- Closes a robot's hull and carries arm, batteries and handles. Outdoors; 150 a year.
- Datum: hull centre, x rearward. Positions are (x; y).
- Hull rim 516 x 290, with gasket: M3 at (±42, ±124, ±192; ±142) and (±255; ±48, ±112).
- Two beams below: M3 at (-172, -128; ±130).
- Turret, 108 N m: M5 into the beams at (-172, -128; ±51), M4 pins at (-151; ±44.5), M20 socket at (-194; 0).
- Batteries lie flat from x = 32 to 244. Thumb screws M4 at (192; -97) and (162; 97); keeper, M3 from below at (146, 177, 208; 0); M16 sockets at (230; ±118).
- Radio below: M3 at (142, 198; ±56).
- Handles: 4.8 screws at (±100; ±114, ±126).
- Arm rest: M5 at (-61, -33; 47).
- Flush hatch 124 x 140, corners R20, centred at (44; 0). It rests on a frame, 136 x 152, bonded under the deck.

The turret's bolts pass straight into the beams, so the deck only has to seal, stay flat between its screws and carry batteries and handles. A 2 mm sheet of 6061-T6 aluminium does that. It is cut by laser, then drilled, reamed and countersunk.

The radio's screws lie under the batteries, so they are countersunk from above; the keeper's are countersunk from below. The beam screws are sunk as well.

The thumb screws need threads that 2 mm of sheet can't give. Their holes are 5.4 mm, for press-in nuts set from below. These nuts decide the alloy: in stainless steel they need sheet of no more than about 125 HB. 7075-T6 is stronger, but has about 150 HB, and they wouldn't hold in it. 6061-T6 has about 95 HB and is nearly as stiff. The hatch opening is 0.3 mm larger all round than the hatch, which then lies flush in the sheet's thickness. The corners are rounded by 2 mm.

The model, in FreeCAD:

```python
"""Deck."""

import math
import FreeCAD as App
import Part
from FreeCAD import Vector


def grid(us, vs):
    return [(u, v) for u in us for v in vs]


def moved(points, by):
    return [(u + by[0], v + by[1]) for u, v in points]


AXLE_X = 222
CLEAR = {2: 2.4, 2.5: 2.9, 3: 3.4, 4: 4.5, 5: 5.5, 6: 6.6, 8: 9}
HARNESS_D = 16.5
HULL_X = 258
HULL_Y = 145
WALL = 6
DECK_T = 2  # 6061-T6, soft enough for the press-in nuts
RIM_X, RIM_Y = (-192, -124, -42, 42, 124, 192), (-112, -48, 48, 112)
SIDE_RIM_SCREWS = grid(RIM_X, (WALL / 2 - HULL_Y, HULL_Y - WALL / 2))
END_RIM_SCREWS = grid((WALL / 2 - HULL_X, HULL_X - WALL / 2), RIM_Y)
RIM_SCREWS = SIDE_RIM_SCREWS + END_RIM_SCREWS
BEAM_X = (-172, -128)
BEAM_SCREW_Y = (-130, 130)
RADIO_X = 170
RADIO_SCREWS = grid((-28, 28), (-56, 56))
SERVICE_X = (-18, 106)
SERVICE_Y = 70
BATTERY_X = 32
BATTERY_Y = 47
BATTERY_FEET = [(130, 50), (160, -50)]
OUTER_FEET = [(BATTERY_X + x, y + math.copysign(BATTERY_Y, y)) for x, y in BATTERY_FEET[::-1]]  # each has a thumb screw
KEEPER_SCREWS = grid((146, 177, 208), (0,))  # the inner feet slide under a keeper between the packs
SOCKET_AT, PRESS_NUT_D = grid((230,), (-118, 118)), 5.4
ARM_SOCKET, ARM_SOCKET_D = (28 - AXLE_X, 0), 20  # under the turret's base
HANDLE_Y = 120
HANDLE_FOOT = 100
FOOT_SCREWS = [(0, -6), (0, 6)]
HANDLE_SCREWS = [p for foot in grid((-HANDLE_FOOT, HANDLE_FOOT), (-HANDLE_Y, HANDLE_Y)) for p in moved(FOOT_SCREWS, foot)]
REST_AT = (-47, 47)
REST_SCREWS = [(-14, 0), (14, 0)]
THUMB_X = 71
TURRET_PINS = grid((THUMB_X,), (-44.5, 44.5))
BASE_BOLTS = grid([x + AXLE_X for x in BEAM_X], (-51, 51))


def rect(u0, u1, v0, v1, r):
    corners = [(u1 - r, v1 - r), (u0 + r, v1 - r), (u0 + r, v0 + r), (u1 - r, v0 + r)]
    arcs = [
        Part.makeCircle(r, Vector(u, v, 0), Vector(0, 0, 1), 90 * i, 90 * (i + 1))
        for i, (u, v) in enumerate(corners)
    ]
    edges = []
    for i, arc in enumerate(arcs):
        edges.append(Part.makeLine(arcs[i - 1].Vertexes[-1].Point, arc.Vertexes[0].Point))
        edges.append(arc)
    return Part.Face(Part.Wire(edges))


def holes(shape, face, end, points, d, mouth=0):
    """Holes from a face; mouth is the diameter of a 90 degree countersink or lead-in."""
    way = Vector(0, 0, end - face)
    shape = shape.cut([Part.makeCylinder(d / 2, abs(end - face), Vector(u, v, face), way) for u, v in points])
    if mouth:
        shape = shape.cut([Part.makeCone(mouth / 2, d / 2, (mouth - d) / 2, Vector(u, v, face), way) for u, v in points])
    return shape


def countersunk(shape, face, end, points, m):
    return holes(shape, face, end, points, CLEAR[m], 2.24 * m)


def service_outline(inset=0):
    return rect(SERVICE_X[0] + inset, SERVICE_X[1] - inset, inset - SERVICE_Y, SERVICE_Y - inset, 20 - inset)


deck = rect(-HULL_X, HULL_X, -HULL_Y, HULL_Y, 2).extrude(Vector(0, 0, DECK_T))
deck = holes(deck, 0, DECK_T, RIM_SCREWS, CLEAR[3])
deck = countersunk(deck, DECK_T, 0, grid(BEAM_X, BEAM_SCREW_Y) + moved(RADIO_SCREWS, (RADIO_X, 0)), 3)
deck = countersunk(deck, 0, DECK_T, KEEPER_SCREWS, 3)
deck = holes(deck, 0, DECK_T, moved(TURRET_PINS, (-AXLE_X, 0)), CLEAR[4])
deck = holes(deck, 0, DECK_T, moved(BASE_BOLTS, (-AXLE_X, 0)) + HANDLE_SCREWS + moved(REST_SCREWS, REST_AT), CLEAR[5])
deck = holes(deck, 0, DECK_T, OUTER_FEET, PRESS_NUT_D)
deck = deck.cut(service_outline(-0.3).extrude(Vector(0, 0, DECK_T)))
deck = holes(deck, 0, DECK_T, SOCKET_AT, HARNESS_D)
deck = holes(deck, 0, DECK_T, [ARM_SOCKET], ARM_SOCKET_D + 0.5)

result = deck
Part.show(result)
```
